- Closes the rear end of a robot's cover, and steadies the stainless water main that passes through it.
- Datum: centre of the main, 101.6 mm outside diameter, which is welded into the plate.
- It stands against the hull's flat stern, which has two M8 threads at (±200, −103).
- The cover ends against it. The cover's outline runs through (±240, 74), (±282, 2) and (±282, −81).
- An M16 × 1.5 cable gland with 6 mm of thread screws in at (235, 32).
- Towing eyes and a switch on the stern reach up to y = −129.
- Load: dragged hoses pull sideways with up to 2.7 kN at the main.
- Constant wetting; 100 a year.

Welding to a stainless pipe in a wet place settles the material: 304, joined by TIG without a dissimilar seam.

One flat laser-cut plate does all the jobs. Its outline follows the cover's outside, so the end is closed with no lip. Below, it narrows to 450 mm and stops at −123 mm, 6 mm above the towing eyes.

At 6 mm thick it gives the gland its whole thread. The pipe hole is 101.9 mm, a close fit for the weld.

If the plate took all of the sideways pull, each M8 screw would see 1.35 kN across. The 103 mm offset adds 2.7 × 103 / 400 = 0.70 kN up or down. Together that is 1.5 kN on about 36 mm², or 42 MPa. The 9 mm screw holes allow for weld distortion. The cut edges must be deburred, since hands work round the hose inlets.

The model, in FreeCAD:

```python
"""Tail plate, seen from the hull: x points to the robot's left, and y is the height above the floor, so the main's centre, the brief's datum, lies at (0, 458)."""

import FreeCAD as App
import Part
from FreeCAD import Vector

SIDES = (-1, 1)  # right, left
CLEAR = {3: 3.4, 4: 4.5, 5: 5.5, 6: 6.6, 8: 9, 10: 11, 12: 13.5, 16: 17.5}
HULL_HALF = 280
SKIN_T = 2
DECK_Z = 532
DECK_HALF = 240
DECK_KNUCKLE = 460
SKIRT_Z = 377
SKIRT_X = HULL_HALF + 0.3 + SKIN_T
TAIL_T, TAIL_SCREWS, TAIL_GLAND = 6, [(s * 200, 355) for s in SIDES], (235, 490)
PIPE_D = 101.6
MAIN_Z = 458


def mirrored(half):
    """A closed outline from its right half."""
    return [*half, *((-x, y) for x, y in half[::-1])]


def holes(d, points):
    """Round holes through the plate."""
    return [Part.makeCylinder(d / 2, TAIL_T + 2, Vector(x, y, -1)) for x, y in points]


DECK_LINE = [(SKIRT_X, SKIRT_Z), (SKIRT_X, DECK_KNUCKLE), (DECK_HALF, DECK_Z)]

points = [Vector(x, y, 0) for x, y in mirrored([(225, 335), *DECK_LINE])]
plate = Part.Face(Part.makePolygon(points + points[:1])).extrude(Vector(0, 0, TAIL_T))
plate = plate.makeFillet(4, [e for e in plate.Edges if e.BoundBox.ZLength > TAIL_T / 2])
plate = plate.cut([
    *holes(PIPE_D + 0.3, [(0, MAIN_Z)]),
    *holes(CLEAR[8], TAIL_SCREWS),
    *holes(16, [TAIL_GLAND]),  # M16 x 1.5
])

result = plate
Part.show(result)
```
